In a small fan running at 18,000 rpm, one tube holds both ball bearings in line and carries the stator. Measured from its lower end, the bearings (2 × 5 × 2.5 mm, with shields 4.2 mm across) have their outer faces at 0 and 16 mm. A laminated stack with a 6.65 mm bore stands from 9.3 to 15.6 mm, and a moulded plastic base grips the tube from 0 to 4.3 mm. Just above the base the tube passes through an 8.4 mm hole in a circuit board. It must pass 10 mN·m from stack to base, take a 1.9 N axial bearing load, and stay out of the motor's magnetic circuit; 500,000 are needed a year.

Bearing alignment decides this part, so both seats are in one piece. It is turned from C360 brass, which is non-magnetic and cuts freely.

Each end has a seat 5.005 mm in diameter and 2.5 mm deep. The rings slip in and are bonded, so they keep their radial play. The bore between the seats is 4.2 mm, which leaves a 0.4 mm shoulder that meets only the outer ring. Chamfers of 0.2 mm lead the bearings in.

Outside, the lower 9.3 mm is 8 mm in diameter, which clears the board by 0.2 mm all round. Above it a 6.6 mm neck takes the stack with 0.025 mm a side for glue, and the step sets the stack's height. The torque puts 10 / 3.3 = 3 N on about 130 mm² of glue, or 0.02 MPa.

The length in the plastic is knurled, so that the base can't turn on it.

The part in FreeCAD (millimetres):

```python
"""Bearing tube. Knurled where the base is moulded round it, though the knurl isn't drawn; the stack stands on its step."""

import FreeCAD as App
import Part
from FreeCAD import Vector

BEARING_D = 5
BEARING_W = 2.5
TUBE_Z, TUBE_L, TUBE_D, TUBE_NECK_D, TUBE_BORE, TUBE_CHAMFER = 2.5, 16, 8, 6.6, 4.2, 0.2
RING_SEAT_D = BEARING_D + 0.005  # 5 H6: the rings slip in and keep their radial play
STACK_Z = 11.8


def edges_at(shape, z):
    return [e for e in shape.Edges if all(abs(v.Z - z) < 1e-6 for v in e.Vertexes)]


step = STACK_Z - TUBE_Z
tube = Part.makeCylinder(TUBE_D / 2, step)
tube = tube.fuse(Part.makeCylinder(TUBE_NECK_D / 2, TUBE_L - step, Vector(0, 0, step)))
tube = tube.cut(Part.makeCylinder(TUBE_BORE / 2, TUBE_L))
tube = tube.cut(Part.makeCylinder(RING_SEAT_D / 2, BEARING_W, Vector(0, 0, TUBE_L - BEARING_W)))
tube = tube.cut(Part.makeCylinder(RING_SEAT_D / 2, BEARING_W))
tube = tube.removeSplitter()

bottom_inner = min(edges_at(tube, 0), key=lambda e: e.Curve.Radius)
tube = tube.makeChamfer(TUBE_CHAMFER, edges_at(tube, TUBE_L) + [bottom_inner])

result = tube
Part.show(result)
```
